This arm carries a microscope head on a worm-driven tilt shaft. From the tilt axis, x runs rearward and z up; y runs toward the head from the arm's mid-plane.
- Upper arm: lies against the face y = 18; M10 screw at (120, 190), 6 mm dowel at (106, 200).
- Tilt shaft: wheel 58 mm across, hub y −12 to 7.5, a 15 x 32 x 9 bearing at each end. The cap on the outer side has a 60 mm spigot and four M3 screws on a 68 mm circle, at 45°.
- Worm: upright at x = 38, 28 mm across, 26 mm long; goes in from below, followed by an M30 x 1.5 bush seated at z = −42; 12 mm bush above it.
- Two 6 mm stop pins toward the head, at (59.2, −29.5) and (10.9, 25.0). Cable clip, M4, at (104, 56).
- Camera swings in the arm's plane: above z = 60, keep x below 60 free.
- Load: 11 kg at x = −74, plus 200 N on a grip. 200 a year.

Gear centres and bearing seats must keep their places, so arm and gear case are one piece, milled from aluminium plate.

The plate is 36 mm thick. A room 60 mm across is cut from the outer side to y = 8 and takes the wheel. Behind it a 32 mm seat holds the inner bearing, up to a shoulder with a 27 mm opening. The outer bearing sits in the cap, since the whole stack is 37.5 mm long. The worm's bores are cut from below: the M30 thread, then 28.5 mm for the worm, then 12 mm for the upper bush.

From the gear room the arm bows rearward round the camera's space and rises to the joint. It is 48 mm wide at its narrowest; weight and hand give some 73 N m in its plane, or 6 MPa, so it hardly bends. The M10 head is sunk in a deep counterbore. Both faces' edges are rounded to 6 mm for wiping, and the fits are masked before powder coating.

The model, in CadQuery:

```python
"""Lower hanger. x and z count from the top of the upper arm, y from this arm's mid-plane: the tilt axis, from which the brief measures, lies at x = 40, z = -328."""

import math
import cadquery as cq

TILT_X, TILT_Z, TILT_RANGE = 40, -328, (-60, 15)  # the tilt axis from the hanger's top
HEAD_AT = (-34, 36, -410)  # the optical axis at the head's underside, from the hanger's top
PITCH = {2: 0.4, 2.5: 0.45, 3: 0.5, 4: 0.7, 5: 0.8, 6: 1, 8: 1.25, 10: 1.5, 12: 1.75}
CLEAR = {2: 2.4, 2.5: 2.9, 3: 3.4, 4: 4.5, 5: 5.5, 6: 6.6, 8: 9, 10: 11}
COUNTERBORE = {2: 4.2, 2.5: 5, 3: 6.2, 4: 8, 5: 9.5, 6: 11, 8: 14, 10: 17.5}


def ring(radius, count, first=0, centre=(0, 0)):
    """Evenly spaced points on a circle."""
    return [(centre[0] + radius * math.cos(a), centre[1] + radius * math.sin(a)) for a in (math.radians(first + 360 * k / count) for k in range(count))]


SEAT_UNDER = 0.02
DRIVE_GAP = 20
HANGER_THICK = 36
HANGER_EDGE = 6
ELBOW, ELBOW_DOWEL = (160, -138), (146, -128)
LOWER_HANGER = [(0, -370, 26), (102, -370, 14), (148, -322, 110), (184, -215, 260), (190, -108, 27), (130, -108, 27), (138, -212, 220), (106, -288, 40), (0, -288, 26)]
WHEEL_TEETH = 26
WORM_PITCH_D = 24
WORM_LONG = 26
MODULE = 2
WORM_OFF, WORM_FOOT = (WHEEL_TEETH * MODULE + WORM_PITCH_D) / 2, 42  # the worm's axis and the hanger's underside from the tilt axis
GEAR_ROOM = 60
TILT_BEARING = (15, 32, 9)
HUB_SCREWS = ring(34, 4, 45)
WHEEL_HUB = (-12, 7.5)
TILT_SHOULDER = 27
TILT_STOP_AT, TILT_STOP_DEEP = (-66, 27), 10  # where two pins meet the focus housing's back, from the tilt axis
CLIP_SPOTS = [(100, -78), (144, -272)]
HEAD_R = 45
FOCUS_FLOOR = 10
TILT_AT = (TILT_X - HEAD_AT[0], TILT_Z - HEAD_AT[2])


def outline(corners):
    """Lines and tangent arcs through corners (x, z, radius)."""
    spots = [cq.Vector(x, z) for x, z, _ in corners]
    path = cq.Workplane("XZ")
    for k, (here, (_, _, radius)) in enumerate(zip(spots, corners)):
        back = (spots[k - 1] - here).normalized()
        on = (spots[(k + 1) % len(spots)] - here).normalized()
        half = back.getAngle(on) / 2
        run = radius / math.tan(half)
        start, end = here + back * run, here + on * run
        middle = here + (back + on).normalized() * (radius / math.sin(half) - radius)
        path = path.lineTo(start.x, start.y) if k else path.moveTo(start.x, start.y)
        path = path.threePointArc((middle.x, middle.y), (end.x, end.y))
    return path.close()


def rounds(d, spots, start, end):
    """Cylinders along y at spots (x, z)."""
    return cq.Workplane("XZ", origin=(0, start, 0)).pushPoints(spots).circle(d / 2).extrude(start - end)


def tapped(d, spots, face, depth):
    """Blind threads, with the tap drill's hole running on below them. depth has the sign of its direction."""
    drill = rounds(d - PITCH[d], spots, face, face + depth + math.copysign(2 * PITCH[d], depth))
    return rounds(d, spots, face, face + depth).union(drill)


def upright(d, x, start, end):
    """A cylinder along z in the arm's mid-plane."""
    return cq.Workplane("XY", origin=(x, 0, start)).circle(d / 2).extrude(end - start)


TILT_STACK = (WHEEL_HUB[0] - TILT_BEARING[2], WHEEL_HUB[1] + TILT_BEARING[2])  # over both bearings

WORM_THREAD = 30
FOCUS_FLOOR_X = HEAD_R + DRIVE_GAP
FOCUS_BACK = FOCUS_FLOOR_X + FOCUS_FLOOR
TILT_STOPS = [
    (
        cq.Location((TILT_X, TILT_Z, 0))
        * cq.Location((0, 0, 0), (0, 0, 1), -end)
        * cq.Location((FOCUS_BACK - TILT_AT[0] + 3, z, 0))
    ).toTuple()[0][:2]
    for end, z in zip(TILT_RANGE, TILT_STOP_AT)
]

half, axis, worm = HANGER_THICK / 2, [(TILT_X, TILT_Z)], TILT_X + WORM_OFF
lead = 0.5
lead_in = cq.Solid.makeCone(GEAR_ROOM / 2 + lead, GEAR_ROOM / 2, lead, cq.Vector(TILT_X, -half, TILT_Z), cq.Vector(0, 1, 0))

arm = outline(LOWER_HANGER).extrude(half, both=True)
arm = arm.faces("<Y or >Y").edges().fillet(HANGER_EDGE)

result = (
    arm
    .cut(rounds(CLEAR[10], [ELBOW], -half, half))
    .cut(rounds(COUNTERBORE[10], [ELBOW], -half, -2))
    .cut(rounds(6, [ELBOW_DOWEL], half, half - 11))
    .cut(rounds(TILT_SHOULDER, axis, -half, half))
    .cut(rounds(GEAR_ROOM, axis, -half, 8))
    .cut(cq.Workplane(obj=lead_in))
    .cut(rounds(TILT_BEARING[1], axis, 8, TILT_STACK[1]))
    .cut(tapped(3, [(TILT_X + x, TILT_Z + z) for x, z in HUB_SCREWS], -half, 7))
    .cut(upright(WORM_THREAD, worm, TILT_Z - WORM_FOOT, TILT_Z - WORM_FOOT + 13))  # M30 x 1.5 for the worm's bush
    .cut(upright(WORM_THREAD - 1.5, worm, TILT_Z - WORM_FOOT, TILT_Z + WORM_LONG / 2 + 4))
    .cut(upright(12, worm, TILT_Z, TILT_Z + WORM_LONG / 2 + 15))
    .cut(rounds(6 - SEAT_UNDER, TILT_STOPS, half, half - TILT_STOP_DEEP))
    .cut(tapped(4, CLIP_SPOTS[1:], half, -9))
)
```
